- The hinge pin between two wooden frames of a crawling toy, which swing through 73 degrees and back about 31 times a minute.
- All positions are from the middle of the toy, the same on both sides.
- The front frame's plates lie from 9.4 to 11.4 mm, the rear frame's from 13.5 to 15.5 mm. All four have 2.25 mm holes.
- Push-on collars, 3.5 mm long with a 1.7 mm bore, sit outside the rear plates, and two more inside the front plates.
- When someone presses on the toy, each side passes about 29 N from one frame to the other.
- Links move past at 27.6 mm.
- Children fit it by hand; indoor air.
- 50,000 a year.

A plain 2 mm wire does this job: it turns in the holes with 0.25 mm of play and stretches the collars enough for them to grip.

The load passes from plate to plate over 4.1 mm, middle to middle. 29 N x 4.1 mm = 119 N mm, and on 0.785 mm³ that is about 150 MPa. Spring steel has a wide margin there, so the shaft also stays straight when the toy is dropped. A bent hinge would bind.

The outer collars end at 19 mm. I cut the wire 40 mm long, so 1 mm shows beyond each and the child can see that the collar is fully on. It stays well inside the links.

Both ends are chamfered by 0.3 mm, which helps the wire through four plates and into the soft collars. Tumbling removes the burrs, and nickel plating keeps rust off. It needs no head or groove.

The model, in CadQuery:

```python
"""Hinge shaft."""

import cadquery as cq

SHAFT_D = 2
LEAD_IN = 0.3
HINGE_SHAFT_L = 40
length = HINGE_SHAFT_L

result = (
    cq.Workplane("XY")
    .circle(SHAFT_D / 2)
    .extrude(length / 2, both=True)
    .faces("<Z or >Z")
    .edges()
    .chamfer(LEAD_IN)
)
```
